- Presents a quadcopter's arming switch at the nose, between the two body plates, where a thumb can press it.
- Datum: body centre, on the lower plate's upper face; y to the tail, z up.
- The upper plate is at z = 30. The lower plate's front edge is at y = −76.
- Two M3 screws go down through the lower plate at (±31, −69). They also hold the computer below, so they must stay tight.
- Arm tubes leave about 48 mm free either side of the middle.
- Switch: M12 thread 11 mm long, 14 mm nut, middle at x = 19, z = 18.
- Load: a firm push by thumb. Drizzle from ahead.
- 12 a year.

This is a small angle piece: an upright face for the switch and a foot under the two screws. I print it in nylon, as a dozen don't justify a bending tool.

The face is 92 mm wide, which spans both screws and stays clear of the arm tubes. It is 2.5 mm thick and stands 1 mm behind the plate's edge. At 29.5 mm high it leaves 0.5 mm under the upper plate, so it doesn't prop the plates apart. The drizzle from ahead sets the width: 76 mm would span the screws too, but leave 48 − 38 = 10 mm open at each end. With face and foot at 92 mm, 48 − 46 = 2 mm or so stays open at each end, as clearance to the arms.

The foot is 3 mm thick and 11 mm deep, so the screw heads sit fully on it. Nylon creeps under the heads, and the screws lose some of their pull with time, so they go into the computer's metal inserts with medium threadlocker, which keeps them from turning loose. The switch hole is 12.2 mm, for the M12 thread. Printed on end, each layer holds both foot and face, and a push on the switch doesn't peel the layers at the corner.

The part in build123d (millimetres):

```python
"""Switch panel."""

from build123d import *

ON = (Align.CENTER, Align.CENTER, Align.MIN)
M3_CLEAR = 3.4


def both(points):
    """Points of the +x side with their mirror images."""
    return [*points, *((-x, y) for x, y in reversed(points))]


ARM_Z, PLATE_GAP = 340, 30
FLOOR_Z = ARM_Z - PLATE_GAP / 2
FOOT_T = 3
LUG_SCREWS = both([(31, -69)])
SWITCH_AT, SWITCH_D, PANEL_Y, PANEL_W, PANEL_T = (19, 343), 12, -75, 92, 2.5

with BuildPart() as part:
    with Locations((0, PANEL_Y, 0)):
        Box(PANEL_W, PANEL_T, PLATE_GAP - 0.5, align=(Align.CENTER, Align.MIN, Align.MIN))
        Box(PANEL_W, 11, FOOT_T, align=(Align.CENTER, Align.MIN, Align.MIN))
    with Locations(*LUG_SCREWS):
        Cylinder(M3_CLEAR / 2, FOOT_T, align=ON, mode=Mode.SUBTRACT)
    with Locations((SWITCH_AT[0], PANEL_Y, SWITCH_AT[1] - FLOOR_Z)):
        Cylinder(SWITCH_D / 2 + 0.1, 3 * PANEL_T, rotation=(90, 0, 0), mode=Mode.SUBTRACT)

result = part.part
```
